The last piece of a robot arm carries the tool (5 kg, 28 N m peak) on an ISO 9409-1-50-4-M6 face, at most 40 mm from the coupling face that serves as datum, and houses the tool's electronics to IP54; 3,000 a year. The last joint, 75 mm across, enters with a spigot 70.94 mm across and 6 mm long, eight M3 screws on a 62 mm circle (36° steps, none at 0° or 180°) that reach 5.5 mm further, an M3 alignment screw at 0°, 3.2 mm in, and a 16 mm nose that reaches 11 mm in. Inside go a round board, 50.8 mm across and 1.6 mm thick, with M2.5 screws 22 mm either side of centre, and at 0° an M8 panel connector that is fitted from within, with a 12 mm hexagon collar that must not turn. A push-in silicone plug closes a 6 mm hole in the centre of the tool recess.

Almost every face is round about one axis, so I turn it from 6061-T6 bar and mill only the connector's seat. The length comes to 35 mm.

From the coupling inward there is a 71 mm recess, then a 52 mm room for the board, which lies on a ledge at 18.6 mm. A 6.9 mm floor parts the room from the tool recess. Its 6 mm centre hole goes right through, so the flange keeps to IP54 only with the plug in. The M6 holes are drilled 12 mm deep from the tool face and end 4.4 mm short of the ledge, so they don't open into the electronics.

The connector sits at 14 mm. A flat outside and a 21 mm wide bay inside leave a 4 mm wall for it to clamp. The bay's floor runs 0.1 mm from a flat of the hexagon, which stops the collar turning while the nut is tightened outside. Tumbling breaks the edges before anodising.

The model, in CadQuery:

```python
"""Tool flange."""

import math
import cadquery as cq

PITCH = {2.5: 0.45, 3: 0.5, 6: 1}
LEAD = 0.4
FLANGE_RIM = 2
SPIGOT = 6
ALIGN_AT = 3.2
BOARD = 1.6
R = 37.5
SCREW, BOLT_R, PLACES, SPIGOT_R = 3, 31, 10, 35.5
BOLT = 14
TOOL_PLUG_WIRE = 3
TOOL_LENGTH, TOOL_SEAM, SEAM_WIDTH, TOOL_CENTRE_HOLE, TOOL_COUNTERSINK = 35, 7, 0.4, 6, 6.8
TOOL_BOSS, TOOL_STEP, TOOL_RECESS, TOOL_PCD, TOOL_PIN = 63, 6.5, 31.5, 50, 6  # ISO 9409-1-50-4-M6
SOCKET_Z = 14
SOCKET_X = 35.5
SOCKET_FLAT = 12
SOCKET_HOLE = 8.1
SOCKET_WALL = 4
SOCKET_HEX = 12
SOCKET_BAY = 21
BAY_CORNER = 3.2
BAY_FLOOR = SOCKET_Z + SOCKET_HEX / 2 + 0.1
TOOL_ROOM_R = 26
TOOL_LEDGE_R = 19
TOOL_BOARD_SCREWS = [(0, 22), (0, -22)]
TOOL_LEDGE = SOCKET_Z + TOOL_PLUG_WIRE + BOARD
TOOL_ROOM_TOP = TOOL_LEDGE + 3


def polar(r, angle):
    return (r * math.cos(math.radians(angle)), r * math.sin(math.radians(angle)))


def evenly(count):
    return [(k + 0.5) * 360 / count for k in range(count)]


def coupling_angles():
    """Evenly spaced, less the two places in line with the alignment screw."""
    return [k * 360 / PLACES for k in range(PLACES) if k % (PLACES // 2)]


def drilled(places, d, depth):
    """A pattern of plain holes that enter at the places and run along the workplane's normal."""
    return places.circle(d / 2).extrude(depth)


def tapped(places, d, grip):
    """Tapped holes for screws that go grip deep; tap and drill each run two pitches further."""
    pitch = PITCH[d]
    return drilled(places, d, grip + 2 * pitch).union(drilled(places, d - pitch, grip + 4 * pitch))


def reamed(places, d, depth):
    return drilled(places, d, depth).union(drilled(places, d - 0.2, depth + 0.7))


step = TOOL_LENGTH - TOOL_STEP
boss_r, recess_r = TOOL_BOSS / 2, TOOL_RECESS / 2
profile = [
    (0, TOOL_ROOM_TOP), (TOOL_LEDGE_R, TOOL_ROOM_TOP), (TOOL_LEDGE_R, TOOL_LEDGE), (TOOL_ROOM_R, TOOL_LEDGE),
    (TOOL_ROOM_R, SPIGOT + LEAD), (TOOL_ROOM_R + LEAD, SPIGOT), (SPIGOT_R, SPIGOT),
    (SPIGOT_R, LEAD), (SPIGOT_R + LEAD, 0), (R - 0.2, 0), (R, 0.2),
    (R, TOOL_SEAM), (R - 0.2, TOOL_SEAM), (R - 0.2, TOOL_SEAM + SEAM_WIDTH), (R, TOOL_SEAM + SEAM_WIDTH),
    (R, step - 1.5), (R - 1.5, step), (boss_r, step),
    (boss_r, TOOL_LENGTH - 1), (boss_r - 1, TOOL_LENGTH),
    (recess_r + LEAD, TOOL_LENGTH), (recess_r, TOOL_LENGTH - LEAD), (recess_r, step), (0, step),
]
part = cq.Workplane("XZ").polyline(profile).close().revolve(360, (0, 0, 0), (0, 1, 0))

socket_flat = (
    cq.Workplane("YZ", origin=(SOCKET_X, 0, SOCKET_Z))
    .rect(R, SOCKET_FLAT)
    .extrude(R - SOCKET_X)
)
# the connector's bay, whose floor keeps its collar from turning
bay = (
    cq.Workplane("XY", origin=(0, 0, SPIGOT))
    .box(SOCKET_X - SOCKET_WALL, SOCKET_BAY, BAY_FLOOR - SPIGOT, centered=(False, True, False))
    .edges("|Z")
    .fillet(BAY_CORNER)
)
part = part.cut(socket_flat).cut(bay)

# "YX" faces down and "ZY" faces in, towards the axis
tool_points = [polar(TOOL_PCD / 2, a) for a in evenly(4)]
pin_point = (TOOL_PCD / 2, 0)
grip = BOLT - SPIGOT - FLANGE_RIM - 0.5
flat = R - 0.4
holes = dict(
    tool=tapped(cq.Workplane("YX", origin=(0, 0, TOOL_LENGTH)).pushPoints(tool_points), 6, 8),
    pin=reamed(cq.Workplane("YX", origin=(*pin_point, TOOL_LENGTH)), TOOL_PIN, TOOL_STEP),
    centre=drilled(cq.Workplane("YX", origin=(0, 0, step)), TOOL_CENTRE_HOLE, 8),
    socket=drilled(cq.Workplane("ZY", origin=(SOCKET_X, 0, SOCKET_Z)), SOCKET_HOLE, SOCKET_WALL + 0.5),
    board=tapped(cq.Workplane("XY", origin=(0, 0, TOOL_LEDGE)).pushPoints(TOOL_BOARD_SCREWS), 2.5, 4.5),
    coupling=tapped(
        cq.Workplane("XY", origin=(0, 0, SPIGOT)).pushPoints([polar(BOLT_R, a) for a in coupling_angles()]),
        SCREW, grip),
    spot=drilled(cq.Workplane("ZY", origin=(flat + 2, 0, ALIGN_AT)), 6, 2),
    align=drilled(cq.Workplane("ZY", origin=(flat, 0, ALIGN_AT)), 3.1, R - SPIGOT_R),
)
for hole in holes.values():
    part = part.cut(hole)

cone = cq.Solid.makeCone(TOOL_COUNTERSINK / 2 - 1, TOOL_COUNTERSINK / 2, 1)
countersinks = (
    cq.Workplane("XY", origin=(0, 0, TOOL_LENGTH - 1))
    .pushPoints(tool_points + [pin_point])
    .eachpoint(lambda at: cone.moved(at), True)
)
result = part.cut(countersinks)
```
